Three earth terminals come out of the side of a switch tank in a level row, and one conductor has to join them and lead to the cubicle's earth.

Measured from the first terminal's centre, the others are at 210 and 420. All three have flat copper faces, 30 across inside a chamfer of 1, in one upright plane, each with an M8 thread. At 560 an upright copper riser, 30 wide, takes over through an M10 bolt, on the side away from the terminals.

A fault puts 20 kA through it for 3 s, with a 50 kA peak, starting from 40 °C. The joints must stay good after that. In normal service it carries nothing. Indoors with some condensation; 800 a year.

Everything lies in one plane and one line, so a straight piece of flat copper bar is enough, sawn and drilled.

Heat in a fault sets the section. A bar of 30 × 8 carries 20 000 / 240 = 83 A/mm², which in 3 s takes copper from 40 to about 180 °C. At 30 × 6 it would reach some 330 °C, far above the 200 °C usually allowed for bare copper bars. Beside the bolt holes the section is smaller, but there a terminal or the riser lies against the bar and shares current and heat.

The width matches the riser's 30 and just covers the terminals' faces. Holes are 9 for the M8 bolts and 11 for the M10. The bar runs 15 past the outer holes, which makes it 590 long.

The model, in build123d:

```python
"""Earth link. Joins the three earth terminals; it lies along x, with the first terminal's centre at x = 230."""

from build123d import *

def grid(us, vs):
    return [(u, v) for u in us for v in vs]


def either(middle, half):
    return middle - half, middle + half


CUT = Mode.SUBTRACT
MID_Y, POLE_PITCH = 440, 210
POLES = (-POLE_PITCH, 0, POLE_PITCH)
POLE_Y = [MID_Y + p for p in POLES]
EARTH_BAR = (30, 8)
EARTH_BAR_Y = 790
EARTH_LINK_SPAN = (POLE_Y[0] - 15, EARTH_BAR_Y + 15)


def across(axis, start, end):
    """The plane from which a sketch is extruded over start to end: it shows (y, z), (x, z) or (x, y)."""
    return {"x": Plane.YZ.offset(start), "y": Plane.XZ.offset(-end), "z": Plane.XY.offset(start)}[axis]


def prism(sketch, axis, start, end, mode=Mode.ADD):
    plane = across(axis, start, end)
    extrude(plane * sketch, amount=end - start, dir=plane.z_dir, mode=mode)


def block(xs, ys, zs, mode=Mode.ADD):
    with Locations((min(xs), min(ys), min(zs))):
        Box(*(abs(b - a) for a, b in (xs, ys, zs)), align=Align.MIN, mode=mode)


def discs(d, places):
    with BuildSketch() as sketch:
        with Locations(*places):
            Circle(d / 2)
    return sketch.sketch


def holes(axis, start, end, d, places):
    prism(discs(d, places), axis, start, end, CUT)


wide, t = EARTH_BAR
with BuildPart() as bar:
    block(EARTH_LINK_SPAN, either(0, wide / 2), (0, t))
    holes("z", 0, t, 9, grid(POLE_Y, (0,)))
    holes("z", 0, t, 11, [(EARTH_BAR_Y, 0)])

result = bar.part
```
